We need the front half of the floating cover round a lobby robot's base; 200 a year. It is also the bumper: it moves 10 mm any way, against 8 N/mm.

Datum: the robot's axis at floor level.
- A matching rear half meets it at the axle's plane.
- Three grips bonded inside, at 0 and 54° either side of the front, hold a plate of 196 mm radius, its top at 40.
- The body above has a foot of 264 radius and must never be hit first. A fixed deck of 258 radius stands inside the top.
- A scanner looks out at 244; stay below 234.
- Casters swivel 92 either side and 154 ahead: wheels 63 × 24, trail 16. Drive wheels, 173 × 46, stand 170 either side on the axle's line.
- Round-ended covers fill its windows: camera, 83.6 × 27.6, at 201 height; three sonars, 39.6 × 14.6, at 157, at 0 and 41° either side.

It is used indoors and must match the white body.

The rim's radius follows from the body: 264 + 10 mm of stroke = 274, which leaves 12 mm to the deck inside the 4 mm wall. At 200 a year a cover this large is vacuum formed in ABS, then routed and painted.

It is formed upside down, so the wall must open toward the rim. It leans 2° there, 8° lower down, then curves in through radii of 230 and about 39 mm to a foot 31 above the floor. The rim ends at 231, below the scanner's view.

The belly is open to 204 radius, clear of the plate. A caster's wheel sweeps about 48 mm round its swivel; with the stroke that makes 58, so those openings are 116 across. The drive wheels get 68 × 176. The windows are 84 × 28 and 40 × 15, 0.2 mm clear of their covers all round. The edge stops 0.3 mm short of the axle's plane, which leaves a 0.6 mm seam.

The part in build123d (millimetres):

```python
"""Front skirt."""

import functools
import math
from build123d import *

WALL = 4  # formed ABS shells
BASE_R = 274
SKIRT_Z = 31
SLOT_Z = 231
SKIRT_LEANS, SKIRT_RADII = (2, 8, 32, 90), (880, 230)  # three arcs turn the wall from upright into the belly
WINDOW, WINDOW_Z = (84, 28), 201  # depth camera
SONAR, SONAR_Z, FRONT_SONARS = (40, 15), 157, (-41, 0, 41)
BELLY_HOLE_R = 204
WHEEL_WELL = (68, 176, 16)
SEAM_GAP = 0.6  # between the shells
CASTER_X = 92
CASTER_ROWS = (-154, 164)
CASTER_H = 80
CASTER_WELL = 116  # its opening in the belly leaves the skirt its stroke, whichever way the wheel points
CASTER_WELL_ENDS, CASTER_WELL_CORNER = (232, 238), 20  # each row's openings end at that radius, where the skirt has risen clear of the wheel
WHEEL_X = 170
CHASSIS_R = 228
CASTERS = [(s * CASTER_X, y) for s in (1, -1) for y in CASTER_ROWS]
CONTACT_BLOCK = (80, 28, 16)
CONTACT_Z = 120
SKIRT_WINDOWS = {side: [middle, *((a, SONAR_Z, SONAR) for a in FRONT_SONARS)] for side, middle in ((-1, (0, WINDOW_Z, WINDOW)), (1, (0, CONTACT_Z, CONTACT_BLOCK[:2])))}


def rounds(points, d):
    """Circles of one size, as a sketch."""
    with BuildSketch(mode=Mode.PRIVATE) as pattern:
        with Locations(*points):
            Circle(d / 2)
    return pattern.sketch


@functools.cache
def bowl(under, top=SLOT_Z):
    """The skirt as a solid, so far under its outer face, up to that height."""
    outs = [Vector(math.cos(a), -math.sin(a)) for a in map(math.radians, SKIRT_LEANS)]
    knots = [Vector(BASE_R, SLOT_Z)]
    for radius, a, b in zip((*SKIRT_RADII, None), outs, outs[1:]):
        knots.append(knots[-1] + (b - a) * (radius or (SKIRT_Z - knots[-1].Y) / (b - a).Y))
    knots = [p - n * under for p, n in zip(knots, outs)]
    ways = [Vector(n.Y, -n.X) for n in outs]
    rim = knots[0] + ways[0] * ((top - knots[0].Y) / ways[0].Y)
    with BuildPart(mode=Mode.PRIVATE) as solid:
        with BuildSketch(Plane.XZ):
            with BuildLine():
                for a, b, way in zip(knots, knots[1:], ways):
                    TangentArc(a, b, tangent=way)
                Polyline(knots[-1], (0, knots[-1].Y), (0, rim.Y if top > SLOT_Z else knots[0].Y), *([rim] if top > SLOT_Z else []), knots[0])
            make_face()
        revolve()
    return solid.part


def wells():
    """For casters and wheels."""
    with BuildSketch(mode=Mode.PRIVATE) as openings:
        for caster, end in zip(CASTERS, 2 * CASTER_WELL_ENDS):
            core = rounds([caster], CASTER_WELL - 2 * CASTER_WELL_CORNER) & Circle(end - CASTER_WELL_CORNER, mode=Mode.PRIVATE)
            offset(core.face(), CASTER_WELL_CORNER, mode=Mode.ADD)
        with Locations((WHEEL_X, 0), (-WHEEL_X, 0)):
            RectangleRounded(*WHEEL_WELL)
    return openings.sketch


def belly_opening():
    with BuildSketch(mode=Mode.PRIVATE) as opening:
        Circle(BELLY_HOLE_R)
        add(wells())
    return opening.sketch


side = -1

with BuildPart(mode=Mode.PRIVATE) as half:
    add(bowl(0))
    add(bowl(WALL, SLOT_Z + 1), mode=Mode.SUBTRACT)
    split(bisect_by=Plane.ZX.offset(side * SEAM_GAP / 2), keep=Keep.TOP if side > 0 else Keep.BOTTOM)
    extrude(belly_opening(), CASTER_H, mode=Mode.SUBTRACT)
    for turn, z, size in SKIRT_WINDOWS[side]:
        with BuildSketch(Plane.XZ.rotated((0, 0, 90 + 90 * side + turn)).offset(CHASSIS_R)), Locations((0, z)):
            SlotOverall(*size)
        extrude(amount=60, mode=Mode.SUBTRACT)

result = half.part
```
